A small hydraulic cylinder of 7075 aluminium has an access bore in its underside, through which a check valve is fitted; this part closes it for good afterwards. The bore is 7 mm in diameter. Measured upward from the underside, an oil drilling crosses it from 19.8 mm, and must stay open. A screwed end cap later covers about 1.4 mm of the bore's edge from below. The oil here is at about 2.2 bar, and warms and cools with use. One goes in each of 4,000 cylinders a year.

At 2.2 bar on a 7 mm bore the push is only 8.5 N, so neither a thread nor a press fit is needed. A plain plug, bonded in, is enough, and the end cap's rim backs up its edge.

It is turned from 6061 bar. Aluminium expands with the cylinder, so warming does not work the bond loose.

The diameter is 6.96 mm, which leaves 0.02 mm all round for adhesive. At 10 mm long the plug has about 200 mm² of bonded surface, loaded to 0.04 MPa, and ends well short of the oil drilling. Both ends have the same 0.4 mm chamfer, so it can go in either way round and does not scrape the adhesive off the wall.

The model, in build123d:

```python
"""Foot plug. Bonded in, and backed at its edge by the end cap's rim; it sees only about 2.2 bar."""

from build123d import *

LEAD_IN = 0.4


def groove(r, root, z, width):
    """A groove in an outline that runs upward."""
    return [(r, z - width / 2), (root, z - width / 2), (root, z + width / 2), (r, z + width / 2)]


def barrel(r, z0, z1, *grooves, edge=LEAD_IN):
    """A round outline with a lead-in at both ends."""
    return [(r - edge, z0), (r, z0 + edge), *[p for g in grooves for p in groove(r, *g)], (r, z1 - edge), (r - edge, z1)]


def turned(*points):
    """The half section of a round piece, in the XZ plane."""
    with BuildSketch(Plane.XZ) as sketch:
        with BuildLine():
            for a, b in zip(points, points[1:] + points[:1]):
                if len(b) == 3:
                    RadiusArc(a[:2], b[:2], b[2])
                else:
                    Line(a[:2], b)
        make_face()
    return sketch.sketch


def revolved(*points):
    with BuildPart() as part:
        revolve(turned(*points), Axis.Z)
    return part.part


GALLERY_MOUTH = 7
FOOT_PLUG = barrel(GALLERY_MOUTH / 2 - 0.02, 0, 10)

result = revolved((0, 0), *FOOT_PLUG, (0, FOOT_PLUG[-1][1]))
```
